The dust bin of a robot vacuum has a lid that the user opens for cleaning, and this seal, stuck under the lid, keeps air from leaking in at 7,000 Pa of suction. The bin's rim is 1.8 mm wide; its outer edge runs round 3 mm corners centred, in order, at (10, -99), (10, 99), (-33, 99), (-55, 62), (-55, -50) and (-13, -99), and lies 1.35 mm under the closed lid. A rib on the lid stands 2.65 mm inside that edge and latch blades 0.95 mm outside it, four light latches hold the lid shut, and 300,000 seals are needed a year.

Four light latches can't squeeze solid rubber round half a metre of rim, so the seal is soft foam. I make it 2 mm thick for the 1.35 mm gap, a squeeze of about one third. That takes up uneven moulding in lid and rim. With a grade that needs 10 kPa for this squeeze, the 9 cm² over the rim pushes back with only 9 N.

The ring reaches from 0.45 mm outside the rim's outer edge to 2.6 mm inside it. It overlaps the rim on both sides, so a slightly shifted lid still seals. Its inner edge lies against the lid's rib, which guides it into place when it is stuck on, and its outer edge stays clear of the latches.

A steel-rule die cuts it from sheet in one piece, with no joint that could leak.

The model, in CadQuery:

```python
"""Lid gasket."""

import cadquery as cq

BIN_CORNERS = [(10, -99), (10, 99), (-33, 99), (-55, 62), (-55, -50), (-13, -99)]


def bin_outline(grow=0):
    return cq.Workplane("XY").polyline(BIN_CORNERS).close().offset2D(3 + grow, "arc")


LID_SEAL = (0.45, -2.6, 2)


def foam_ring(plan, outer, inner, thickness):
    return plan(outer).extrude(thickness).cut(plan(inner).extrude(thickness))


result = foam_ring(bin_outline, *LID_SEAL)
```
